- The last gear of a camera head's tilt drive. It also has to stop the head from falling through the play in the gears when the camera is rolled upside down.
- Datum: the head's centre plane, measured outward along the tilt axis.
- Drives a hollow trunnion with a 12.97 mm hexagon that ends at 53.4.
- Driven by a heat-treated steel idler, module 0.8, pitch diameter 32 mm, on a centre 32 mm away, from 50.4 to 55.1.
- Inboard lies a fixed polymer friction washer, 24.2 x 30 mm, with its face at 50.4.
- Outboard, a wave spring, 12.2 x 18 mm, pushes inward with 70 N.
- Peak torque 1.0 N m; the head's weight makes 0.12 N m.
- The cover leaves a radius of 18 mm, and room out to 55.5.
- 150 a year; greased, behind seals.

The gear has two jobs, tooth drive and brake disc, so it must slide on its shaft. A plain 13 mm hexagon through it carries the torque and lets the spring press it inward.

Idler and centre distance fix 40 teeth of module 0.8. The root circle is 30 mm, so the whole friction washer bears on solid metal. Drag is 70 N x 0.25 x 13.6 mm = 0.24 N m, twice the head's weight torque; the friction figure is an assumption to test, and it is for dry faces. Grease between them would bring it to about 0.1 or less, and the drag to 0.095 N m at most, too little to hold the head. So the washer and the gear's inner face must be degreased and fitted dry, with only a thin film of stiff grease on the teeth; the drag is to be tested again after running, in case grease has crept in.

It is 4 mm wide, from 50.4 to 54.4. That puts its outer face 1 mm beyond the trunnion's hexagon, so the spring always bears on the gear. At peak a tooth carries 62.5 N, about 50 MPa at its root.

Phosphor bronze runs well against both the steel idler and the polymer washer. The blank is turned, broached and hobbed, with each tooth thinned by only 0.025 mm to keep backlash low.

The model, in CadQuery:

```python
"""Tilt gear. Fitted dry, it drags on the brake's washer with 0.24 N m, twice what the head's weight turns it with, so the head never falls through the backlash."""

from math import acos, cos, pi, radians, sin, tan
import cadquery as cq

BACKLASH = 0.1
TILT_HEX = 13
HEAD_M = 0.8
HEAD_TEETH = 40
HEAD_FACE = 4
TILT_THINNING = 0.025
TILT_GEAR_IN = 50.4
ARM_OUT = 50


def hexagon(plane, across):
    r = across / 2 / cos(pi / 6)
    return plane.polyline([(r * cos(k * pi / 3), r * sin(k * pi / 3)) for k in range(6)]).close()


def half_tooth(m, teeth, r, backlash=BACKLASH):
    """Half the angle that an involute tooth of 20 degrees spans at radius r."""
    pitch_r, involute = m * teeth / 2, lambda a: tan(a) - a
    base_r = pitch_r * cos(radians(20))
    return (pi * m / 2 - backlash) / (2 * pitch_r) + involute(radians(20)) - involute(acos(min(base_r / r, 1)))


def gear_teeth(plane, m, teeth, backlash=BACKLASH):
    """The outline of a spur gear, with a tooth on +x."""
    pitch_r = m * teeth / 2
    root, tip = pitch_r - 1.25 * m, pitch_r + m
    foot = max(root, pitch_r * cos(radians(20)))
    flank = (2 * foot + tip) / 3 + 0.1 * m
    outline = plane
    for k in range(teeth):
        def at(r, way, mid=2 * pi * k / teeth):
            a = mid + way * half_tooth(m, teeth, r, backlash)
            return r * cos(a), r * sin(a)
        outline = outline.lineTo(*at(root, -1)) if k else outline.moveTo(*at(root, -1))
        if foot > root:
            outline = outline.lineTo(*at(foot, -1))
        outline = (
            outline
            .threePointArc(at(flank, -1), at(tip, -1))
            .threePointArc(at(tip, 0), at(tip, 1))
            .threePointArc(at(flank, 1), at(foot, 1))
        )
        if foot > root:
            outline = outline.lineTo(*at(root, 1))
    return outline.close()


gear = gear_teeth(
    cq.Workplane("XY", origin=(0, 0, TILT_GEAR_IN)), HEAD_M, HEAD_TEETH, TILT_THINNING
).extrude(HEAD_FACE)
bore = hexagon(cq.Workplane("XY", origin=(0, 0, ARM_OUT)), TILT_HEX).extrude(55 - ARM_OUT)

result = gear.cut(bore)
```
